Hooks on a robot's gripper swing under pallets. Each hook turns between two side plates, and this is the part it turns on.

- The side plates stand 60 mm apart and are 8 mm thick. Each has a plain flanged bush: 22 mm bore, with a flange 1.5 mm thick on the inner side.
- A 14 mm hexagon shaft runs through and turns the part by up to 70°. It is pushed in last, from the end, and must not wander afterwards.
- The hook is a flat steel plate, 12 mm thick, fixed for good on one side of the middle. Its eye may be 66 mm across at most.
- Torque: 44 N m, if one hook jams and takes the whole drive.
- Nothing may stand out past the side plates.
- Each gripper has four, so make 3,200 a year.

It has to be journal, spacer and driver at once. All of that is round except the bore, so I turn it from S235, which welds to the hook, and broach the hexagon.

The middle is 40 across and 56.6 long. Between the bushes' flanges, which leave 57 mm, it has 0.2 mm of play on each side. The journals are 21.94 across, for 0.06 mm of play, and end half a millimetre inside the plates' outer faces. Overall length is 75.

The hexagon is 14.1 across flats, so the shaft slides in by hand. It carries the torque by shape, not by friction. Its corners leave 2.8 mm of wall in the journals.

An M6 set screw only keeps the shaft from wandering. It sits 20 mm from the middle, on the half without the hook, where the weld doesn't reach it. The hub is painted after welding, with the journals, the shoulders beside them, the hexagon and the thread masked. A coat of 0.06 mm would make the journals 0.12 mm thicker, twice their play, and they wouldn't go into the bushes.

CAD program (CadQuery, mm):

```python
"""Hook hub."""

import math
import cadquery as cq

RUNNING_PLAY = 0.06
BEAM_TUBE = (60, 80, 4)
HOOK_SHAFT = 14
HUB, HUB_JOURNAL, BUSH = 40, 22, (22, 25, 32, 1.5)
HOOK_CHEEK = 8

HUB_HALF, HUB_END = BEAM_TUBE[0] / 2 - BUSH[3] - 0.2, BEAM_TUBE[0] / 2 + HOOK_CHEEK - 0.5
HUB_PROFILE = [((HUB_JOURNAL - 1) / 2, -HUB_END), ((HUB_JOURNAL - RUNNING_PLAY) / 2, 0.5 - HUB_END), ((HUB_JOURNAL - RUNNING_PLAY) / 2, -HUB_HALF),
               (HUB / 2, -HUB_HALF)]

hub = (
    cq.Workplane("XZ")
    .polyline([(0, -HUB_END), *HUB_PROFILE, *[(r, -z) for r, z in HUB_PROFILE[::-1]], (0, HUB_END)])
    .close()
    .revolve(360, (0, 0, 0), (0, 1, 0))
)
hex_bore = cq.Workplane("XY").polygon(6, (HOOK_SHAFT + 0.1) / math.cos(math.pi / 6)).extrude(HUB_END, both=True)
set_screw = cq.Workplane("XZ", origin=(0, HUB / 2, 20)).circle(6 / 2).extrude(HUB / 2 - 4)

result = hub.cut(hex_bore).cut(set_screw)
```
